To tighten a track, grease pushes a cylinder off a fixed rod. The rod is yours; 400 a year.

The datum is the face of a 15 mm bulkhead that the rod bears on, through a 20.5 mm hole. An M8 dog-point screw, dog Ø5.5, comes up through the bulkhead's lower edge, 7.5 mm behind the face, and keeps the rod from turning.

The cylinder has a 25 mm bore, 124 deep. Its mouth stands 85 mm from the bulkhead, can go 15 further, and must stop at 30 when run back. A wiper sits in the mouth, in a Ø35 seat that opens to Ø36 at the end; the flat face round it reaches out to Ø54. The U-cup seal needs a groove Ø17 × 6.3 and must go on without a split piston.

The grease valve, M10 × 1 with 9 mm of thread, has to face a window in the frame's side, 17 mm from the bulkhead. Grease reaches 34 MPa and the push 16.5 kN. Mud gets at the exposed part.

One turned piece does four jobs. A head of Ø40 × 30 bears on the bulkhead at 18 MPa, and its front face is the stop for the cylinder at 30 mm. It also leaves 14 mm of metal beside the passage for the valve's 9 mm of thread.

The stop sets the head's diameter. The cylinder's mouth opens to Ø36, so a head of Ø36 would have no land to meet, and its edge could run into the chamfer and onto the wiper. Ø40 gives a land 2 mm wide all round.

The working part is 24.9 in diameter and ends 150 mm from the bulkhead. That keeps 50 mm in the cylinder at its furthest, and 4 mm free of the bore's end when it is run back. A 12 mm passage runs from the tip to the valve's cross hole.

At the tip the seal snaps over a bead of 18.5, only 1.5 larger than its groove, so no loose piston is needed. The spigot, Ø20 × 15, has a 6 mm cross hole for the dog, which keeps the valve toward the window.

I use C45, ground and hard chromed, because mud reaches the part that the wiper runs on.

The model, in CadQuery:

```python
"""Tension rod. Grease goes from the valve in its head, along its middle, into the cylinder."""

import math
import cadquery as cq

CYLINDER_BORE = 25
SEAL_GROOVE_D = 17
SEAL_GROOVE_W = 6.3
SEAL_BEAD = (18.5, 4)
ROD_D, ROD_L, ROD_HEAD, ROD_SPIGOT, ROD_PASSAGE, ROD_DOG_HOLE = CYLINDER_BORE - 0.1, 120, (40, 30), (20, 15), 12, 6  # the head stops the cylinder on the flat face round its mouth, which opens to 36
ROD_TIP = ROD_HEAD[1] + ROD_L
ROD_SEAL_AT = ROD_TIP - SEAL_BEAD[1] - SEAL_GROOVE_W
VALVE_AT = 17
PASSAGE_DEPTH = ROD_TIP - VALVE_AT + ROD_PASSAGE / 2


def tan(degrees):
    return math.tan(math.radians(degrees))


def turned(section):
    return cq.Workplane("XZ").polyline(section).close().revolve(360, (0, 0, 0), (0, 1, 0))


def drilled(d, depth):
    """What a drill of 140 degrees takes out, downward from z = 0."""
    return turned([(0, 0), (0, -depth - d / 2 * tan(20)), (d / 2, -depth), (d / 2, 0)])


def rod_side():
    """The outside, from the bead on the tip to the spigot; z = 0 bears on the bulkhead."""
    bead, r, head, spigot = SEAL_BEAD[0] / 2, ROD_D / 2, ROD_HEAD[0] / 2, ROD_SPIGOT[0] / 2
    return [(bead - 1, ROD_TIP), (bead, ROD_TIP - 3), (bead, ROD_SEAL_AT), (r, ROD_SEAL_AT), (r, ROD_HEAD[1]), (head, ROD_HEAD[1]),
            (head, 0), (spigot, 0), (spigot, 2 - ROD_SPIGOT[1]), (spigot - 2, -ROD_SPIGOT[1])]


body, passage = turned([(0, ROD_TIP), *rod_side(), (0, -ROD_SPIGOT[1])]), drilled(ROD_PASSAGE, PASSAGE_DEPTH)
groove = (
    cq.Workplane("XY")
    .workplane(offset=ROD_SEAL_AT)
    .circle(ROD_D / 2)
    .circle(SEAL_GROOVE_D / 2)
    .extrude(SEAL_GROOVE_W)
)
valve_hole = cq.Workplane("YZ").center(0, VALVE_AT).circle(10 / 2).extrude(ROD_HEAD[0])
# the set screw's dog keeps the valve toward the window
dog_hole = cq.Workplane("XZ").center(0, -ROD_SPIGOT[1] / 2).circle(ROD_DOG_HOLE / 2).extrude(ROD_SPIGOT[0], both=True)

result = (
    body
    .cut(groove)
    .cut(passage.translate((0, 0, ROD_TIP)))
    .cut(valve_hole)
    .cut(dog_hole)
)
```
